The last axis of a robot's wrist is driven by an HTD 5M belt, 9 mm wide, from a 16-tooth motor pulley at 3 to 1, and this is the driven pulley. It sits on a 10 mm shaft against a ball bearing's inner ring (12.9 mm outside); measured from that ring's face, the belt's centre is at 7 mm, a 3 mm wide key lies from 1 to 9 mm, the shaft ends at 9.7 mm with an M4 thread for a screw and a 12 mm washer, and a cover begins at 19.5 mm. Another pulley, turning at its own speed, lies flush with the ring's face. Peak torque is 2.9 N m, the belt goes on last, and 300 are needed a year.

Three to one from 16 teeth means 48, with an outside of 75.25 mm. Turned aluminium 6061 is enough: 2.9 N m puts 580 N on the key, about 100 MPa on its short flank in the hub.

The tight spot is the neighbour that lies flush with the bearing. A raised pad, 12.6 mm across and 0.6 mm high, touches only the inner ring and holds the rest of the pulley clear of the neighbour's face.

The hub is 10 mm long, 0.3 mm longer than the shaft, so the washer clamps the pulley. The washer sits in a 20 mm recess, and the screw head ends 4.5 mm short of the cover. The only flange, 81 mm across, is on the inner side; the belt slides on from outside. The keyway is broached right through the reamed bore.

CAD program (CadQuery, mm):

```python
"""J6 pulley."""

import math
import cadquery as cq

BELT_PITCH = 5
BELT_LAND = 0.57
GROOVE_WIDTH = 3
GROOVE_DEPTH = 2.2


def pitch_radius(teeth):
    return teeth * BELT_PITCH / (2 * math.pi)


def pulley_d(teeth):
    return round(2 * (pitch_radius(teeth) - BELT_LAND), 2)


def grooves(teeth, low, high):
    """A pulley's round-bottomed grooves; one lies on x."""
    return (
        cq.Workplane("XY", origin=(0, 0, low))
        .polarArray(pulley_d(teeth) / 2 - GROOVE_DEPTH + GROOVE_WIDTH, 0, 360, teeth)
        .slot2D(2 * GROOVE_WIDTH, GROOVE_WIDTH)
        .extrude(high - low)
    )


def keyway(shaft, width, sunk, height):
    """DIN 6885 A: lies along z, on the +x side of its shaft."""
    reach = shaft / 2 - sunk + width + 0.2
    return cq.Workplane("XY").center(reach / 2, 0).rect(reach, width).extrude(height)


J6_TEETH = 48
J6_PULLEY_T = 14
J6_HUB = 10
FLANGE_TOP = 2.2
EDGE = 0.3

r = pulley_d(J6_TEETH) / 2

# flanged on the inner side only, so that the belt slides on
blank = (
    cq.Workplane("XZ")
    .polyline([
        # outside
        (6.1, 0),
        (6.3, 0.2),
        (6.3, 0.6),
        (40.5 - EDGE, 0.6),
        (40.5, 0.6 + EDGE),
        (40.5, FLANGE_TOP - EDGE),
        (40.5 - EDGE, FLANGE_TOP),
        (r, FLANGE_TOP),
        (r, J6_PULLEY_T - EDGE),
        (r - EDGE, J6_PULLEY_T),
        # bore
        (10 + EDGE, J6_PULLEY_T),
        (10, J6_PULLEY_T - EDGE),
        (10, J6_HUB),
        (5 + EDGE, J6_HUB),
        (5, J6_HUB - EDGE),
        (5, EDGE),
        (5 + EDGE, 0),
    ])
    .close()
    .revolve(360, (0, 0, 0), (0, 1, 0))
)

result = (
    blank
    .cut(grooves(J6_TEETH, FLANGE_TOP, J6_PULLEY_T))
    .cut(keyway(10, 3, 1.8, J6_PULLEY_T))
)
```
